The contacts of a three-pole breaker meet on small pads that take the arc in place of the copper behind them. Each pole has a fixed and a moving pad, and one design should serve both.
- Fixed side: brazed to a flat copper strap 10 mm wide. From the pad's centre, the strap ends 4 mm away in one direction and a steel arc runner starts 3.7 mm away in the other.
- Moving side: brazed to the lower edge of a copper arm, 2.5 mm wide and flat for at least 3 mm either way from the pad's centre.
- With the contacts closed, strap and arm are 4 mm apart, and the pads press together with 7 N.
- 20 A at 600 V, faults of 14 kA, 5,000 operations.
- 18,000 a year.

Copper alone would weld and burn away under the arc. Silver-tungsten, about half silver by weight, combines a metal that hardly melts with one that conducts, and since the two do not alloy, the pad is pressed from powder and sintered. That gives the finished shape directly, which pays at 18,000 a year. Tungsten-copper would cost less, but its copper oxidises in air, so that the closed contacts would run hotter and hotter at 20 A. A silver coat would keep its touching faces low in resistance only while they are new: the arc burns so thin a layer off well within 5,000 operations. In silver-tungsten the silver goes right through the pad, and the arc's heat breaks down what oxide it forms, so the pad needs no coat.

Both sides use the same block, 5 x 7 x 2 mm. Two thicknesses fill the 4 mm between strap and arm exactly. The 7 mm length fits between the strap's end and the arc runner, with 0.5 and 0.2 mm to spare.

The arm's edge is only 2.5 mm wide, so a 5 mm pad stands out 1.25 mm on each side. The arc then starts on the pad and not on the arm, and the two pads still meet if the arm sits slightly to one side.

Both large faces are flat, for brazing either way up. The upright corners have a 1 mm radius.

The model, in OpenSCAD:

```openscad
// Contact tip: silver-tungsten, about half silver by weight, uncoated.

$fn = 96;

TIP_T = 2;

module slab(x0, x1, y0, y1, z0, z1, r = 0) {
    translate([x0, y0, z0])
        linear_extrude(z1 - z0)
            offset(r) offset(delta = -r)
                square([x1 - x0, y1 - y0]);
}

slab(-2.5, 2.5, -3.5, 3.5, 0, TIP_T, r = 1);
```
